- A finger presses this from below to switch a toy quadcopter on and off.
- Heights run up from the outer face of the belly, on the button's axis.
- Belly: 1.0 mm thick, with a 7.3 mm round hole. Inside, a round guide of 9.3 mm bore stands up to 2.4 mm.
- Tactile switch above, facing down: plunger 1.8 mm in diameter, tip at 2.6 mm, travel 0.25 mm, 3 N to click. Its dome is the only return spring.
- It must not fall out, rattle the switch on, or be pressed when the aircraft is set down on an uneven surface.
- It is dropped in from above before the switch comes down over it.
- 50,000 a year.

Trapping the button between belly and switch needs no clip or spring, so it is one small round shape, moulded in ABS.

A 9 mm flange, 1 mm thick, rests on the belly round the 7.3 mm hole and can't pass it. The 7 mm face below has 0.15 mm of play all round and sits 0.4 mm inside the belly's surface, so a broad bump under the aircraft doesn't reach it but a fingertip does.

On top, a nub about 1.8 mm wide ends at 2.4 mm, 0.2 mm short of the plunger. That gap keeps the switch unloaded at rest. The full stroke is 0.2 + 0.25 = 0.45 mm. Since the flange is the widest place, the mould parts at its lower face and both halves draw straight off.

The part in build123d (millimetres):

```python
"""Power button."""

from build123d import *

wall = 1.0
board_z = 4.5
button_d = 7
button_flange = 9
button_sunk = 0.4
button_gap = 0.2
switch_size = (4.2, 2.8, 1.4)
plunger_out = 0.5

top = board_z - switch_size[2] - plunger_out - button_gap
with BuildPart() as button:
    with BuildSketch(Plane.XZ):
        Polygon((0, button_sunk), (button_d / 2 - 0.3, button_sunk), (button_d / 2 - 0.02, button_sunk + 0.3), (button_d / 2, wall), (button_flange / 2, wall),
                (button_flange / 2 - 0.02, 2 * wall), (1, 2 * wall), (0.9, top), (0, top), align=None)
    revolve(axis=Axis.Z)

result = button.part
```
